This shell hides the base of an indoor wheeled robot, of which 50 are built a year; measured from the robot's middle on the floor, with y to the rear, it must cover wheels that swing within 68 mm of (±232, −188) and (±205, 240), and stay inside a 750 mm square. Four lugs carry it, bonded inside the skirt with their outer faces 318 mm to each side at y −55 and 311 mm at y 95, and M4 button screws driven from the side at z 83, with their heads on the lugs, hold these to the edge of the steel floor plate; four range sensors with 22 mm lenses look out at z 279 from (±166, −247), turned 5° outward, and (±304, −203), turned 68°. It leaves open a column well 220 mm wide from y −34 to 282, whose rubber-topped rim reaches 122 mm to each side, less than 1 mm under the shell's top, a pedestal 122 mm wide that reaches forward to y −65, and a rear panel 174 mm wide at y 303, and it must stand knocks and a leaning hand.

A shell over 600 mm wide, at 50 a year, wants one cheap tool. I draw it from 6 mm ABS sheet over a raised form and paint it. The top has 0.34 m² and the walls 0.54 m²; with a margin of 0.16 m², clamped 50 mm outside the skirt, 0.53 m² of sheet stretches to 1.04 m². It is blown up before the form rises, so that it thins evenly, to about 3 mm, near the 3.2 mm drawn. The walls lean in by about 3° so that it lifts off, and the corners have a 64 mm radius and the top edge 12 mm, which keeps the sheet from thinning much further there.

The skirt begins 76 mm above the floor. The top is dished and falls 3° to the rear.

One routed slot serves the column. It is 220 mm wide over the well, 177 mm through the rear wall, which leaves 1.5 mm beside the panel, and 130 mm in front, which leaves 4 mm beside the pedestal. The sensor windows are 30 mm, 4 mm clear of each lens all round. Holes of 8.5 mm let the 7.6 mm screw heads sink into the skirt.

The slot cuts the rear wall right through, so the shell is stiff only once its four lugs are screwed to the floor plate. A hand that leans on the top beside the slot is carried by the well's rim.

CAD program (FreeCAD, mm):

```python
"""Base cover."""

import math

import FreeCAD as App
import Part
from FreeCAD import Vector

LINK_X = 85
BRACKET_X = 65
COWL_BACK = -32
SKIRT_Z, BASE_WALL, LUG_T = 76, 3.2, 3
BASE_PLANS = [(SKIRT_Z, 331, 304, -252, 317), (350, 317, 291, -234, 302)]  # z, half width in front and behind, front, rear; about 3 degrees of draft
BASE_BOW, BASE_CORNER, BASE_EDGE = 26, 64, 12
SADDLE_R, SADDLE_Z, SADDLE_FALL = 2100, 301, 3
FLOOR_Z = 78
FLOOR_T = 10
FLOOR_TOP = FLOOR_Z + FLOOR_T
PANEL_X = 87
PANEL_LIP = 282
WELL_X = LINK_X + 25
WELL_FRONT = COWL_BACK - 2
RANGER_Z = 279
RANGERS = [(166, -247, 5, 30), (304, -203, 68, 30)]  # x, y, degrees outward, window in the cover
FAR = 700


def block(x0, x1, y0, y1, z0, z1, radius=0):
    box = Part.makeBox(x1 - x0, y1 - y0, z1 - z0, Vector(x0, y0, z0))
    if radius:
        box = box.makeFillet(radius, [e for e in box.Edges if e.BoundBox.ZLength > 1])
    return box


def saddle(wall):
    """All that lies above the base's dished top."""
    cylinder = Part.makeCylinder(SADDLE_R + wall, 2 * FAR, Vector(0, -FAR, SADDLE_R), Vector(0, 1, 0))
    cylinder.Placement = App.Placement(Vector(0, 0, SADDLE_Z), App.Rotation(Vector(1, 0, 0), -SADDLE_FALL)) * cylinder.Placement
    return cylinder


def flip(p):
    return Vector(-p.x, p.y, p.z)


def base_plan(z, wall):
    (z0, *low), (z1, *high) = BASE_PLANS
    wide, narrow, front, rear = (a + (b - a) * (z - z0) / (z1 - z0) - math.copysign(wall, a) for a, b in zip(low, high))
    r = BASE_CORNER - wall
    bow_r = (wide ** 2 + BASE_BOW ** 2) / (2 * BASE_BOW)
    bow_tip = Vector(0, front - BASE_BOW, z)
    bow_centre = bow_tip + Vector(0, bow_r, 0)

    # the corner centres lie on the side line moved inward by the corner radius
    along = Vector(narrow - wide, rear - front, 0).normalize()
    inward = Vector(-along.y, along.x, 0)
    start = Vector(wide, front, z) + inward * r

    # front corner, between the bow and the side
    d = start - bow_centre
    t = -d.dot(along) - math.sqrt(d.dot(along) ** 2 - d.dot(d) + (bow_r - r) ** 2)
    centre = start + along * t
    outward = (centre - bow_centre).normalize()
    front_bow = centre + outward * r
    front_mid = centre + (outward - inward).normalize() * r
    front_side = centre - inward * r

    # rear corner, between the side and the back
    centre = start + along * ((rear - r - start.y) / along.y)
    rear_side = centre - inward * r
    rear_mid = centre + (Vector(0, 1, 0) - inward).normalize() * r
    rear_back = centre + Vector(0, r, 0)

    edges = [
        Part.LineSegment(front_side, rear_side),
        Part.Arc(rear_side, rear_mid, rear_back),
        Part.LineSegment(rear_back, flip(rear_back)),
        Part.Arc(flip(rear_back), flip(rear_mid), flip(rear_side)),
        Part.LineSegment(flip(rear_side), flip(front_side)),
        Part.Arc(flip(front_side), flip(front_mid), flip(front_bow)),
        Part.Arc(flip(front_bow), bow_tip, front_bow),
        Part.Arc(front_bow, front_mid, front_side),
    ]
    return Part.Wire([e.toShape() for e in edges])


def base_skin(wall=0, bottom=SKIRT_Z):
    base = Part.makeLoft([base_plan(bottom, wall), base_plan(BASE_PLANS[1][0], wall)], True, True)
    base = base.cut(saddle(wall))
    top = max(base.Faces, key=lambda f: f.CenterOfMass.z)
    return base.makeFillet(BASE_EDGE - wall, top.Edges)


def skirt_x(y):
    """Inside of the cover's side wall at the floor plate."""
    _, wide, narrow, front, rear = BASE_PLANS[0]
    return wide + (narrow - wide) * (y - front) / (rear - front) - BASE_WALL - 0.6


def ranger_window(side, x, y, angle, window):
    """Along the view of a range sensor; at no angle it looks along -y."""
    turn = math.radians(side * angle)
    way = Vector(math.sin(turn), -math.cos(turn), 0)
    return Part.makeCylinder(window / 2, 40, Vector(side * x, y, RANGER_Z) - way * 10, way)


def lug_hole(side, y, d):
    """From a lug's inner face out through the skirt."""
    out = Vector(side * math.cos(SKIRT_TAPER), math.sin(SKIRT_TAPER), 0)
    point = Vector(side * skirt_x(y), y, FLOOR_TOP - FLOOR_T / 2) - out * LUG_T
    return Part.makeCylinder(d / 2, 20, point, out)


SKIRT_TAPER = math.atan2(skirt_x(0) - skirt_x(100), 100)
SLOT_X, SLOT_FRONT = PANEL_X + 1.5, -76

cover = base_skin()
cover = cover.cut(base_skin(BASE_WALL, SKIRT_Z - 5))
cover = cover.cut(block(-SLOT_X, SLOT_X, 0, FAR, 0, FAR))  # the column folds into this slot
cover = cover.cut(block(-WELL_X, WELL_X, WELL_FRONT, PANEL_LIP, 0, FAR, 6))
cover = cover.cut(block(-BRACKET_X, BRACKET_X, SLOT_FRONT, 0, 0, FAR, 6))
for side in (1, -1):
    for ranger in RANGERS:
        cover = cover.cut(ranger_window(side, *ranger))
    for y in (-55, 95):
        cover = cover.cut(lug_hole(side, y, 8.5))  # the screw heads lie flush in the skirt

result = cover
Part.show(result)
```
